- Carries one motor of a quadcopter. Four arms meet at the hub, 90 degrees apart.
- Datum: the hub's centre, x along the arm.
- Plates above and below clamp it out to x = 34, with M3 screws at (8.5, 1.4) and (28.6, 3.9). A board's M3 screw passes at (21.6, 0).
- Motor axis at x = 132.5, with four M3 screws on a circle of 16 to 19 mm. The shaft's end needs a 7 mm hole.
- A soft guard will be stretched over the outer end and has to stay on.
- Loads: 12 N of thrust at the motor. A racing issue of the same shape, in a dearer material if need be, must also stand a 50 N knock there.
- This is the bench issue, for schools, and must be cheap.
- 1,200 a year; one shape for all four places is wanted.

Thrust bends the arm most at the outer screw, 103.9 mm from the motor. There it is 15 mm wide and 4 mm thick, and with the 3.2 mm hole taken out the stress is 12 x 103.9 / 31.5 = 40 MPa. Phenolic laminate bears that cheaply, though the end rises about 8 mm. A 50 N knock gives 165 MPa and would probably break it, so racing arms need carbon-epoxy.

Past x = 65 the arm narrows to 12 mm. The extra 3 mm at the root is on the outer screw's side, where a 12 mm arm would leave 0.5 mm beside the hole. Turned over, the same arm fits the neighbouring place.

The root is a 90 degree point, so four arms butt and none can swing. Radial slots take both motor circles. The pad has a waist for the guard to grip. Both faces are chamfered by 0.5 mm. It is routed from flat sheet.

The part in FreeCAD (millimetres):

```python
"""Arm."""

import math
import FreeCAD as App
import Part
from FreeCAD import Vector

DIAGONAL = 265
ARM_ANGLE = 45
ARM_T = 4
ARM_CHAMFER = 0.5
M3_CLEAR = 3.2
ARM_SCREWS = [(5, 7), (17.5, 23)]
BOARD_PITCH = 30.5
MOTOR_X = DIAGONAL / 2
ARM_HALF, ROOT_HALF = 6, 9
ROOT_END, ROOT_TAPER = 62, 3
ROOT_GAP = 0.03  # the four points butt together
PAD_NECK, PAD_SHOULDER, PAD_WAIST, PAD_CORNER, PAD_TIP = -16, (-8.8, 13.8), (0.5, 8.9), (7.5, 12), 19
MOTOR_CIRCLES, SHAFT_RELIEF = (16, 19), 7  # standard 16 x 16 and 16 x 19 M3 motor bases


def turned(point, angle):
    return App.Rotation(Vector(0, 0, 1), angle).multVec(Vector(point[0], point[1], 0))


def profile(corners):
    """A closed outline through corners (x, y, radius)."""
    points = [Vector(x, y, 0) for x, y, _ in corners]
    arcs = []
    for i, (x, y, radius) in enumerate(corners):
        corner = points[i]
        back = (points[i - 1] - corner).normalize()
        ahead = (points[(i + 1) % len(points)] - corner).normalize()
        half = back.getAngle(ahead) / 2
        reach = radius / math.tan(half)
        middle = (back + ahead).normalize() * (radius / math.sin(half) - radius)
        arcs.append((corner + back * reach, corner + middle, corner + ahead * reach))
    edges = []
    for arc, following in zip(arcs, arcs[1:] + arcs[:1]):
        edges.append(Part.Arc(*arc).toShape())
        edges.append(Part.LineSegment(arc[2], following[0]).toShape())
    return Part.Face(Part.Wire(edges))


def rim(part, z):
    """The outer edges of a plate's face at height z."""
    return [e for e in part.Edges if abs(e.CenterOfMass.z - z) < 1e-3]


BOARD_CORNER = (BOARD_PITCH / 2, BOARD_PITCH / 2)
PAD = [(PAD_TIP, 0, 1.5), (*PAD_CORNER, 1), (*PAD_WAIST, 14), (*PAD_SHOULDER, 1), (PAD_NECK, ARM_HALF, 8)]


def motor_holes():
    """Shaft relief and four screw slots, about the motor's axis."""
    inner, outer = MOTOR_CIRCLES
    x1, x2, r = inner / 2, outer / 2, M3_CLEAR / 2
    slot = Part.Face(Part.Wire([
        Part.LineSegment(Vector(x1, -r, 0), Vector(x2, -r, 0)).toShape(),
        Part.Arc(Vector(x2, -r, 0), Vector(x2 + r, 0, 0), Vector(x2, r, 0)).toShape(),
        Part.LineSegment(Vector(x2, r, 0), Vector(x1, r, 0)).toShape(),
        Part.Arc(Vector(x1, r, 0), Vector(x1 - r, 0, 0), Vector(x1, -r, 0)).toShape(),
    ])).extrude(Vector(0, 0, ARM_T))
    slots = [slot.rotated(Vector(0, 0, 0), Vector(0, 0, 1), 45 + 90 * i) for i in range(4)]
    return [Part.makeCylinder(SHAFT_RELIEF / 2, ARM_T)] + slots


def arm_outline():
    point = ROOT_GAP * math.sqrt(2)
    left = [(MOTOR_X + x, y, r) for x, y, r in PAD]
    right = [(x, -y, r) for x, y, r in reversed(left[1:])]
    root = [(ROOT_END + ROOT_TAPER, ARM_HALF, 2), (ROOT_END, ROOT_HALF, 2), (ROOT_HALF + point, ROOT_HALF, 2), (point, 0, 1), (ARM_HALF + point, -ARM_HALF, 2)]
    return profile(left + root + right)


arm = arm_outline().extrude(Vector(0, 0, ARM_T))
arm = arm.makeChamfer(ARM_CHAMFER, rim(arm, 0) + rim(arm, ARM_T))
holes = [hole.translated(Vector(MOTOR_X, 0, 0)) for hole in motor_holes()]
holes += [Part.makeCylinder(M3_CLEAR / 2, ARM_T, turned(hole, -ARM_ANGLE)) for hole in ARM_SCREWS + [BOARD_CORNER]]
arm = arm.cut(holes)

result = arm
Part.show(result)
```
